When cold water fails, the wax element of a mixing valve keeps pushing after the piston has stopped, and this part passes that push into a spring. Inside the piston's 16 mm bore the spring (11.6 mm outside, 7.8 inside) runs from the datum, its front end, to a floor 20.3 mm behind, where an M3 screw's end stands 1 mm proud; the bore narrows to 12 mm from 7.3 mm behind the datum; a retaining ring's rear face lies 1.5 mm ahead of the datum, and the element's 3.2 mm rod ends 2.5 mm behind it. The spring presses with 95 N at rest and 170 N after 3.3 mm, and must be stopped before it goes solid at about 14.3 mm, while hot water flows forward past this part; 4,000 a year, up to 82 °C.

The part is a plate with a long spigot, turned from phosphor bronze bar, with two flats milled on the plate.

The plate is 15.8 mm across and 1.5 mm thick, which fills the space between ring and spring. Its flats are 8 mm apart and leave about 80 mm² beside the plate; the ring and its lugs cover about half of that, so some 40 mm² is open to the water. With 95 N between ring and coil, the plate bends at under 50 MPa.

The 7 mm spigot keeps the coil central and also acts as the stop. It ends 16.3 mm behind the datum, so it meets the floor after 4 mm, with the spring still 2 mm from solid. A 3.4 mm hole, 1.5 mm deep in its end, clears the screw. At the front a 3.4 mm socket, 4 mm deep, takes the rod, and a cone at its mouth guides the rod in when the valve is closed up blind.

The model, in FreeCAD:

```python
"""Spring retainer. The origin is on the plate's front face, 1.5 mm ahead of the datum; +z points to the rear."""

import FreeCAD as App
import Part
from FreeCAD import Vector

EDGE = 0.4
COLLAR_Y = -1
LINER_HEX = 6
COLLAR_T = 3.5
NOSE_L = 5.5
COLD_SLOT = (23.3, 26.3)
COLD_GAP = 0.4
OVERTRAVEL = 4  # water at 82 C takes 3.3 of it at the coldest setting
POCKET_DEEP = 24
CLIP_T = 1
CLIP_Z = 1.2
PLATE_D, PLATE_W, PLATE_T, SPIGOT_D, SOCKET_D, SOCKET_DEEP, SOCKET_LEAD = 15.8, 8, 1.5, 7, 3.4, 4, 1
TIP_ROOM = 1.5  # in the spigot's end, for the M3 screw
COLLAR_Z = NOSE_L + LINER_HEX + COLLAR_T
LINER_Y = COLLAR_Y - COLLAR_Z
PISTON_Y = LINER_Y + COLD_SLOT[0] + COLD_GAP
PLATE_Y = PISTON_Y + CLIP_Z + CLIP_T
SPRING_Y = PLATE_Y + PLATE_T
OVERTRAVEL_SPRING = (1.9, 11.6, 5.5, 24.5, PISTON_Y + POCKET_DEEP - SPRING_Y)  # 95 N as fitted; pushing the piston shut against 8.6 bar takes 80

RETAINER_L = PLATE_T + OVERTRAVEL_SPRING[4] - OVERTRAVEL

spigot = Part.makeCylinder(SPIGOT_D / 2, RETAINER_L)
end_edges = [e for e in spigot.Edges if e.BoundBox.ZMin > RETAINER_L - EDGE]
spigot = spigot.makeChamfer(EDGE, end_edges)

plate = Part.makeCylinder(PLATE_D / 2, PLATE_T).common(
    Part.makeBox(2 * PLATE_D, PLATE_W, 2 * PLATE_T, Vector(-PLATE_D, -PLATE_W / 2, -PLATE_T))
)

socket = Part.makeCylinder(SOCKET_D / 2, SOCKET_DEEP)
socket_lead = Part.makeCone(SOCKET_D / 2 + SOCKET_LEAD, SOCKET_D / 2, SOCKET_LEAD)
tip_room = Part.makeCylinder(SOCKET_D / 2, TIP_ROOM, Vector(0, 0, RETAINER_L - TIP_ROOM))

retainer = plate.fuse(spigot).removeSplitter()
retainer = retainer.cut(socket.fuse(socket_lead)).cut(tip_room).removeSplitter()

result = retainer
Part.show(result)
```
